- Closes the rear end of a motor over its encoder and carries the signal connector. Datum: joint face to the encoder housing, z rearward, y up from the motor's axis.
- Housing: 84 mm across, with four screw ears that reach 50 mm radius within an 88 mm square, and with a 72.93 mm spigot, 4 mm long, and a 1.5 mm O-ring. Four M3 screws at 47 mm radius, at 60° and every 90°, run through to the bracket beyond.
- Connector: faces up, its middle at x = −15, z = 16.5, its seat at y = 42. It has a 22.5 mm square base, a 12 mm body below, an 18 mm gasket and four M2.5 screws at 17 mm pitch that go 2.8 mm deep.
- Inside: boards and plugs reach z = 24.8; wires reach 34 mm radius.
- IP67 and about 95 °C. Load: hand force on the cable's plug.
- 30,000 a year.

A thin closed cup with one opening in its side is a die casting; A380 also takes the threads. The core forms the inside, and one slide forms the connector's hole.

The drum is 77.5 mm outside with walls of about 2.5 mm. Inside it is 25.5 mm deep, 0.7 mm more than the plugs need. The O-ring's gland opens to 77.4 mm, which would use up the drum's wall, so a 4.5 mm thick flange of 84 mm surrounds it. Four ears on the flange take the M3 screws outside the seal.

A flat-topped tower, 24 mm wide, carries the 22.5 mm connector base. Its M2.5 threads are blind, so water can't follow them in. Near the joint the tower is cut back to the housing's outline, where it would otherwise overhang. Only the mouth, the tower's top and the screw holes are machined.

CAD program (CadQuery, mm):

```python
"""Encoder cover."""

import math
import cadquery as cq

DRAFT = 1  # outside faces of castings and mouldings
SLIDE_DRAFT = 1.5
SHUT_DRAFT = 5  # where one half of a die shuts on the other
STOCK = 0.5  # left on cast faces that are machined
EDGE = 0.3
TAP_DRILL = {2.5: 2.05, 3: 2.5, 4: 3.3}
PITCH = {2.5: 0.45, 3: 0.5, 4: 0.7}
CLEARANCE = {2.5: 2.9, 3: 3.4, 4: 4.5}
DRILL_POINT = 118
FLANGE = 90
HALF = FLANGE / 2
SCREW_CIRCLE = 94  # of the four M3 screws
TIE_ANGLE = 30
COVER_SCREW_ANGLE = 90 - TIE_ANGLE
RIB_Y = 23.5
RIB_W = 9
RIB_ROOT = 30  # the ears start inside the drum
RIB_R = 0.8
EAR_INNER = 13  # where an ear slopes back to the drum
EAR_R = 3.5
FLANGE_CORNER_D = 120
FRONT_L = 26
FRAME_AT, FRAME_L = FRONT_L, 44.5
SPIGOT_L = 4
RECESS_L = SPIGOT_L + 0.2
ENCODER_CORD = 1.5
SQUEEZE = 0.24  # share of the cord that is squeezed between the joint's faces
GLAND, GLAND_ANGLE, GLAND_EDGE = 1.2, 20, 0.2  # its floor's width in cords, and the lead-in of its wall
REAR_AT, REAR_L = FRAME_AT + FRAME_L, 30.5
SEAT_SPIGOT_D = 73
HOUSING_AT, HOUSING_L = REAR_AT + REAR_L, 10
BAND_D, BAND_INSET = 84, 0.8
COVER_AT, COVER_L = HOUSING_AT + HOUSING_L, 28
COVER_FLANGE_T = 4.5
COVER_D, COVER_RIM_R, COVER_ROOT_R = 77.5, 2.5, 1
COVER_WALL = 2.5
TOWER_X, TOWER_W, TOWER_TOP, TOWER_R = -15, 24, 42, 2.5
TOWER_ARC = 42  # degrees from the top over which it stands beyond the band
SIGNAL_AT = 127.5
SIGNAL_HOLE_D, SIGNAL_THREAD = 13, 3.6
SIGNAL_SCREW_PITCH = 17
COVER_SCREW = (3, 25, 5.5, 3, 2.5)
SIGNAL_SCREW = (2.5, 5, 5, 2.1, 2.7)  # with thread locker


def polar(r, angle):
    return r * math.cos(math.radians(angle)), r * math.sin(math.radians(angle))


def slope(length, angle=DRAFT):
    return length * math.tan(math.radians(angle))


def four(circle, angle):
    return [polar(circle / 2, angle + 90 * k) for k in range(4)]


COVER_SCREWS = four(SCREW_CIRCLE, COVER_SCREW_ANGLE)
SIGNAL_SCREWS = [(i * SIGNAL_SCREW_PITCH / 2, k * SIGNAL_SCREW_PITCH / 2) for i in (-1, 1) for k in (-1, 1)]


def top_plane(x, y, z):
    """A face that looks up; its own y points to the flange."""
    return cq.Plane(origin=(x, y, z), xDir=(1, 0, 0), normal=(0, 1, 0))


TOWER_PLANE = top_plane(TOWER_X, TOWER_TOP, SIGNAL_AT - COVER_AT)


def revolved(points):
    """A section revolved about z, from (diameter, z) points."""
    section = cq.Workplane("XZ").polyline([(d / 2, z) for d, z in points]).close()
    return section.revolve(360, (0, 0, 0), (0, 1, 0))


def drilled_depth(size, thread):
    return thread + 2 * PITCH[size]


def tapped_hole(size, thread):
    """A blind tapped hole down from z = 0, with the drill's point."""
    core, deep = TAP_DRILL[size], drilled_depth(size, thread)
    return revolved([(0, 0), (size, 0), (size, -thread), (core, -thread), (core, -deep), (0, -deep - slope(core / 2, 90 - DRILL_POINT / 2))])


def gland_depth(cord):
    return cord * (1 - SQUEEZE)


def recess(d, cord, face, way):
    """The wall of a spigot's recess, from the face inward. The O-ring enters the gland at its mouth freely, and only the screws squeeze it."""
    floor_d, deep = d + 2 * GLAND * cord, gland_depth(cord)
    floor = face + way * deep
    return [(floor_d + 2 * slope(deep, GLAND_ANGLE), face), (floor_d, floor), (d + 2 * GLAND_EDGE, floor), (d, floor + way * GLAND_EDGE), (d, face + way * RECESS_L)]


def round_corners(sketch, r, radius):
    """Rounds the corners at distance r from the axis, but not the start of a circle on the x axis."""
    corners = sketch.reset().vertices().filter(lambda v: abs(math.hypot(v.X, v.Y) - r) < 0.01 and abs(v.Y) > 1)
    return corners.fillet(radius).reset()


def band_outline():
    """The drum's band with the flange's four ears."""
    out, far, near = HALF - BAND_INSET, RIB_Y + RIB_W / 2 - BAND_INSET, EAR_INNER + BAND_INSET * (math.sqrt(2) - 1)
    back = HALF - RIB_ROOT - RIB_W
    ear = [(RIB_ROOT, -far), (out, -far), (out, -near), (out - back, back - near), (RIB_ROOT, back - near), (RIB_ROOT, -far)]
    outline = cq.Sketch().circle(BAND_D / 2)
    for k in range(4):
        outline = outline.polygon(ear, angle=90 * k)
    outline = outline.clean()
    outline = round_corners(outline, math.hypot(out, far), EAR_R)
    outline = round_corners(outline, math.hypot(out, near), RIB_R)
    return round_corners(outline, BAND_D / 2, COVER_ROOT_R)


COVER_RECESS_CUT = recess(SEAT_SPIGOT_D, ENCODER_CORD, 0, 1)


def cover_room():
    """What the core forms inside the cover."""
    return (
        cq.Workplane("XY", origin=(0, 0, -STOCK))
        .circle(SEAT_SPIGOT_D / 2 - EDGE)
        .extrude(COVER_L - COVER_WALL + STOCK, taper=SLIDE_DRAFT)
        .faces(">Z")
        .edges()
        .fillet(COVER_ROOT_R)
    )


def cover_window():
    """The slide's core through the tower."""
    return (
        cq.Workplane("XZ", origin=(TOWER_X, TOWER_TOP + 2, SIGNAL_AT - COVER_AT))
        .circle(SIGNAL_HOLE_D / 2 + EDGE)
        .extrude(TOWER_TOP + 6 - RIB_ROOT, taper=SLIDE_DRAFT)
    )


def cover_step():
    """Sets the tower back where it would overhang the encoder housing."""
    inner, outer = BAND_D / 2 + EDGE, FLANGE_CORNER_D / 2
    middle, end = 90 + TOWER_ARC / 2, 90 + TOWER_ARC
    return (
        cq.Workplane("XY", origin=(0, 0, -STOCK))
        .moveTo(0, inner)
        .lineTo(0, outer)
        .threePointArc(polar(outer, middle), polar(outer, end))
        .lineTo(*polar(inner, end))
        .threePointArc(polar(inner, middle), (0, inner))
        .close()
        .extrude(COVER_FLANGE_T + STOCK, taper=SHUT_DRAFT)
    )


def cover_casting():
    top = TOWER_TOP + 2 * STOCK
    drum = cq.Sketch().circle(COVER_D / 2).push([(TOWER_X, top / 2)]).rect(TOWER_W, top).reset().clean()
    drum = round_corners(drum, COVER_D / 2, TOWER_R)
    casting = (
        cq.Workplane("XY", origin=(0, 0, -STOCK))
        .placeSketch(drum)
        .extrude(COVER_L + STOCK, taper=DRAFT)
        .faces(">Z")
        .edges("not >Y")
        .fillet(COVER_RIM_R)
    )
    band = (
        cq.Workplane("XY", origin=(0, 0, -STOCK))
        .placeSketch(band_outline())
        .extrude(COVER_FLANGE_T + STOCK, taper=DRAFT)
    )
    root = COVER_D / 2 - slope(COVER_FLANGE_T + STOCK + 2 * COVER_ROOT_R)
    cove_x, cove_z = root + COVER_ROOT_R, COVER_FLANGE_T + COVER_ROOT_R
    dx, dz = polar(COVER_ROOT_R, 45)
    cove = (  # the cove between flange and drum
        cq.Workplane("XZ")
        .moveTo(root - COVER_ROOT_R, COVER_FLANGE_T)
        .lineTo(cove_x, COVER_FLANGE_T)
        .threePointArc((cove_x - dx, cove_z - dz), (root, cove_z))
        .lineTo(root - COVER_ROOT_R, cove_z)
        .close()
        .revolve(360, (0, 0, 0), (0, 1, 0))
    )
    return casting.union(band).union(cove).cut(cover_room()).cut(cover_window()).cut(cover_step())


far = FLANGE_CORNER_D
facing = cq.Workplane(TOWER_PLANE).box(TOWER_W + 2, FLANGE, 2, centered=(True, True, False))
signal_hole = tapped_hole(SIGNAL_SCREW[0], SIGNAL_THREAD).val()
signal_holes = (
    cq.Workplane(TOWER_PLANE)
    .pushPoints(SIGNAL_SCREWS)
    .eachpoint(lambda loc: signal_hole.moved(loc), useLocalCoordinates=True)
)
screw_holes = (
    cq.Workplane("XY", origin=(0, 0, -1))
    .pushPoints(COVER_SCREWS)
    .circle(CLEARANCE[COVER_SCREW[0]] / 2)
    .extrude(COVER_L + 2)
)

cover = (
    cover_casting()
    .cut(revolved([(0, -1), (far, -1), (far, 0), *COVER_RECESS_CUT, (0, RECESS_L)]))
    .cut(facing)
    .cut(signal_holes)
    .cut(screw_holes)
)

result = cover
```
